The shell of a robotic mower is cut open above the left drive wheel. A guard is wanted there to catch what the tyre throws up and keep fingers out of the gap.

Datum: the floor under the axle. x points backward, y from the mower's middle to the left.
- Tyre: radius 110 mm about a height of 110 mm, from y = 162 to 224. The shell, and this part with it, shifts 5 mm any way in a bump.
- Cover at least the inner 40 mm of the tread from x = -60 to 30.
- The shell's flank runs from y = 172 at x = -87 to y = 148 at x = 62. The shell's deck ends there, about 228 mm high at x = -42 and 231 mm at x = 24.
- Fixing: the shell has pads at height 237.5 mm, at (-42, 142) and (24, 132). Bosses of the top cover come down to 240.1 mm above them, and screws of 3.9 mm pass between. The cover's rim has a notch beside each pad, about 15 mm wide and open up to 240.5 mm, through which the part can reach in.
- Stay below 265 mm.
- Sun and mud; 20,000 a year.

The pads and bosses leave a slot of 2.6 mm, so the part is caught there by two tabs, 14 mm wide and 2.6 mm thick, each with a 4.5 mm hole. The screws that join shell and top cover at these points hold it too.

From the tabs a hollow arch swells out over the tyre, with walls of 2.4 mm. It reaches from x = -92 to 51 and out to y = 207, which covers 45 mm of the tread at the top. Its inner side follows the shell's flank. The lower edge is a curve that stays about 11 mm or more from the tyre, so nearly 6 mm remain when the shell has shifted by 5.

The arch keeps fingers out from above only. From the side one still fits under the edge, where 11 mm are open at the top of the tyre and about 22 at the rear end. A closer edge would not shut this gap, as the tyre's lugs are 10 mm deep. So a yellow label on top of the arch warns to keep hands away until the mower has been stopped. It doesn't shut the gap: from the side, this warning is all that keeps fingers out. The label has a clear film over its print against sun and mud. It lies in a field of 40 x 16 mm, sunk by 0.3 mm so that its edge isn't rubbed up, and 2.1 mm of wall remain below.

A hand that presses on the arch would bend the tabs. A thin web under each one runs up into the arch and comes to rest on the edge of the shell's deck.

ASA keeps its colour in the sun. The part is injection moulded, with the core standing up under the tabs.

The model, in build123d:

```python
"""Left fender. In this program y points to the mower's right, so the part lies at negative y."""

import math
from functools import cache
from itertools import accumulate
from build123d import *

THIN_WALL = 2.4
RIB = 2
DRAFT = 1.5
FINE_DRAFT = 0.6
CLEAR_D = 4.5
DECK_X0, DECK_STEP, DECK_CROWN = -480, 40, 26  # the crown is the drop at 200 from the middle
DECK_Z = (134, 166, 191, 208, 221, 229, 235, 239, 241, 243, 245, 246, 247, 246, 243, 238, 231, 222)
DECK_DISH, DISH_HALF = (0,) * 11 + (2, 5, 7, 7, 5, 2, 0), 140  # toward the tail the deck is dished, out to 140 from the middle
FENDER_SCREWS = ((-42, 142, 172), (24, 132, 160))  # place, and the y at which the tab joins its fender
FENDER_ROWS = (
    ((-93, 176.5, 175), (-91, 177.5, 209), (-87, 178, 219), (-87, 183, 218), (-90, 186, 208), (-92, 187, 175)),
    ((-70, 172, 175), (-69, 173.5, 230), (-67, 180, 237), (-67, 193, 237), (-69, 202, 229), (-70, 204, 175)),
    ((-42, 166.5, 175), (-42, 168, 242), (-41, 177, 246), (-41, 197, 246), (-42, 207, 238), (-42, 209, 175)),
    ((-10, 160.5, 175), (-10, 162, 245), (-10, 173, 250), (-10, 197, 250), (-10, 207, 242), (-10, 209, 175)),
    ((24, 155, 175), (24, 156.5, 247), (22, 168, 252), (22, 196, 251), (24, 207, 243), (24, 209, 175)),
    ((53, 150.5, 175), (51, 152, 245), (39, 165, 250), (39, 188, 249), (47, 195, 242), (49, 197, 175)),
)
FENDER_EDGE = ((-100, 184), (-69, 213), (-42, 227), (0, 231), (60, 234))
TAB_W, TAB_T, TAB_Z = 14, 2.6, 237.5
WARNING, WARNING_DEPTH = (-20, 20, 177.5, 193.5, 2), 0.3  # field for the label that warns hands off the wheel


def oblong(x0, x1, y0, y1, r=0):
    return [(x0, y0, r), (x1, y0, r), (x1, y1, r), (x0, y1, r)]


def slope(height, draft):
    return abs(height) * math.tan(math.radians(draft))


def outline(corners, z=0, grow=0):
    """A closed wire through corners (x, y, radius), grown outward all round."""
    spots = [Vector(c[0], c[1], z) for c in corners]
    hand = math.copysign(1, sum(a.cross(b).Z for a, b in zip(spots, spots[1:] + spots[:1])))
    turns = []
    for k, spot in enumerate(spots):
        a, b = (spot - spots[k - 1]).normalized(), (spots[(k + 1) % len(spots)] - spot).normalized()
        spot += (a + b).cross(Vector(0, 0, hand)) * (grow / (1 + a.dot(b)))
        r = corners[k][2] if len(corners[k]) > 2 else 0
        if not r:
            turns.append((spot,))
            continue
        r, half = max(r + grow * math.copysign(1, hand * a.cross(b).Z), 0.4), math.acos(a.dot(b)) / 2
        turns.append((spot - a * r * math.tan(half), spot + (b - a).normalized() * r * (1 / math.cos(half) - 1), spot + b * r * math.tan(half)))
    edges = []
    for turn, after in zip(turns, turns[1:] + turns[:1]):
        edges += [Edge.make_three_point_arc(*turn)] if len(turn) > 1 else []
        edges.append(Edge.make_line(turn[-1], after[0]))
    return Wire(edges)


def stack(corners, *levels):
    """A solid of one outline through levels (z, grow)."""
    return Solid.make_loft([outline(corners, z, grow) for z, grow in levels], ruled=True)


def drafted(corners, z0, z1, grow=0, draft=DRAFT):
    """An extrusion from z0 that narrows toward z1."""
    return stack(corners, (z0, grow), (z1, grow - slope(z1 - z0, draft)))


def cone(x, y, z0, z1, d0, d1):
    base = Plane((x, y, z0), x_dir=(1, 0, 0), z_dir=(0, 0, z1 - z0))
    return Solid.make_cylinder(d0 / 2, abs(z1 - z0), base) if d0 == d1 else Solid.make_cone(d0 / 2, d1 / 2, abs(z1 - z0), base)


def pin(x, y, z0, z1, d):
    return cone(x, y, z0, z1, d, d)


def rib(a, b, root, tip, thick=RIB):
    """A drafted rib from a to b, thick at its tip."""
    side = (Vector(*b) - Vector(*a)).normalized().cross(Vector(0, 0, thick / 2))
    corners = [(p.X, p.Y) for p in (Vector(*a) + side, Vector(*b) + side, Vector(*b) - side, Vector(*a) - side)]
    return drafted(corners, root, tip, slope(tip - root, FINE_DRAFT), FINE_DRAFT)


def inset(rows, wall, before, after):
    """The rows of a skin moved in by the wall. before, after: the rows that lie beyond the first and the last."""
    moved = []
    for back, row, ahead in zip([before, *rows], rows, [*rows[1:], after]):
        moved.append([])
        for k, spot in enumerate(row):
            ups = [b - a for a, b in zip(row[max(k - 1, 0):], row[max(k - 1, 0) + 1:k + 2])]
            normals = [n.normalized() for way in (spot - back[k], ahead[k] - spot) for up in ups if (n := way.cross(up)).length > 0.1 * way.length * up.length]
            shift = Vector()
            for _ in range(12):
                shift += sum((n * (wall - n.dot(shift)) for n in normals), Vector()) / len(normals)
            moved[-1].append(spot + shift)
    return moved


def strips(rows, blends=None, crown=None):
    """The faces of a skin. Like points of the rows are joined to rails, each pair of rails spans a facet, and creases are blended.
    blends: for each row, how far each crease is rounded; crown: for each row, how far the third facet bulges."""
    knots = [0, *accumulate(sum((q - p).length for p, q in zip(a, b)) ** 0.8 for a, b in zip(rows, rows[1:]))]
    blends = blends or [[0] * len(row) for row in rows]

    def span(*rails):
        wires = [Wire([Edge.make_spline(spots, parameters=[k / knots[-1] for k in knots])]) for spots in rails]
        return Shell.make_loft(wires, ruled=len(rails) == 2).face()

    def toward(k, other):
        return [row[k] + (row[other] - row[k]).normalized() * min(blend[k], *(0.4 * (row[j] - row[k]).length for j in (k - 1, other, (k + 1) % len(row)) if j != k)) if blend[k] else row[k] for row, blend in zip(rows, blends)]

    faces = []
    for k in range(len(rows[0]) - 1):
        low, high = toward(k, k + 1), toward(k + 1, k)
        middle = [[(a + b) / 2 + Vector(0, 0, rise) for a, b, rise in zip(low, high, crown)]] if crown and k == 2 else []
        faces.append(span(low, *middle, high))
        if blends[0][k + 1]:
            beyond = toward(k + 1, k + 2)
            bend = [(a + row[k + 1] * 2 + b) / 4 for a, row, b in zip(high, rows, beyond)]
            faces += [span(high, bend, beyond)] if crown else [span(high, bend), span(bend, beyond)]
    return faces


def sewn(faces):
    return Solid(Shell(faces)).fix()


def arm(rows, blends=None, crown=None):
    """A solid through rows of six points, shut underneath and at both ends."""
    faces = strips([[*row, row[0]] for row in rows], blends and [(0, b, b, b, b / 2, 0, 0) for b in blends], crown)
    caps = []
    for row in (rows[0], rows[-1]):
        middle = sum(row, Vector()) / len(row)
        ends = [min(face.edges(), key=lambda edge: (edge @ 0 - middle).length + (edge @ 1 - middle).length) for face in faces[:-1]]
        caps += [Shell.make_loft([Wire([a]), Wire([b])], ruled=True).face() for a, b in zip(ends[: len(ends) // 2], reversed(ends))]
    return sewn(faces + caps)


def arm_room(rows, wall, crown=None):
    """The room inside such a solid; it runs on below its foot."""
    moved = inset(rows, wall, rows[0][::-1], rows[-1][::-1])
    return arm([[row[0] + (row[0] - row[1]).normalized() * 2, *row[1:-1], row[-1] + (row[-1] - row[-2]).normalized() * 2] for row in moved], crown=crown)


def deck_row(k, y):
    return DECK_Z[k] - DECK_CROWN * (y / 200) ** 2 - DECK_DISH[k] * max(1 - (y / DISH_HALF) ** 2, 0) ** 2


@cache
def under_deck(lift=0):
    """All that lies below the deck, raised by lift."""
    rows = [[Vector(DECK_X0 + k * DECK_STEP, y, deck_row(k, y) + lift) for y in range(-280, 281, 56)] for k in range(len(DECK_Z))]
    return Solid.extrude(Shell.make_loft([Wire([Edge.make_spline(row, parameters=[spot.Y for spot in row])]) for row in rows]).face(), (0, 0, -300))


def fender_body(wall=0):
    rows = [[Vector(p) for p in row] for row in reversed(FENDER_ROWS)]
    return arm_room(rows, wall) if wall else arm(rows, [2] * len(rows))


def under_fender():
    edge = Edge.make_spline([(x, 100, z) for x, z in FENDER_EDGE])
    return Solid.extrude(Face(Wire([edge, *Wire.make_polygon([edge @ 1, (90, 100, 235), (90, 100, 150), (-120, 100, 150), (-120, 100, 175), edge @ 0], close=False).edges()])), (0, 150, 0))


def fender_tabs(grow=0):
    """The tabs by which a fender is caught between deck and cover."""
    return [drafted(oblong(x - TAB_W / 2, x + TAB_W / 2, y - TAB_W / 2, end, 1), TAB_Z - 14 * bool(grow), TAB_Z + TAB_T + grow, 2 * grow) for x, y, end in FENDER_SCREWS]


def under_tabs():
    return [drafted(oblong(x - TAB_W / 2, x + TAB_W / 2, y - TAB_W / 2, end + 1, 1), TAB_Z, 200, 0, -DRAFT) for x, y, end in FENDER_SCREWS]


@cache
def make_right_fender():
    with BuildPart() as fender:
        add(fender_body())
        add(fender_tabs())
        add([fender_body(THIN_WALL), under_fender(), *under_tabs(), *(pin(x, y, TAB_Z, TAB_Z + TAB_T, CLEAR_D) for x, y, _ in FENDER_SCREWS)], mode=Mode.SUBTRACT)
        # The warning's field follows the top of the arch
        add(drafted(oblong(*WARNING), 254, 245) - Pos(0, 0, -WARNING_DEPTH) * fender_body(), mode=Mode.SUBTRACT)
        # A web under each tab stands on the deck's edge, and runs on up into the fender
        for (x, y, end), tab in zip(FENDER_SCREWS, under_tabs()):
            add((rib((x, y + 7.4), (x, end + 14), 256, TAB_Z - 9, 1.6) & (fender_body(THIN_WALL / 2) + Pos(0, 0, 1) * tab)) - under_deck(0.3))
    return fender.part


result = mirror(make_right_fender(), Plane.XZ)
```
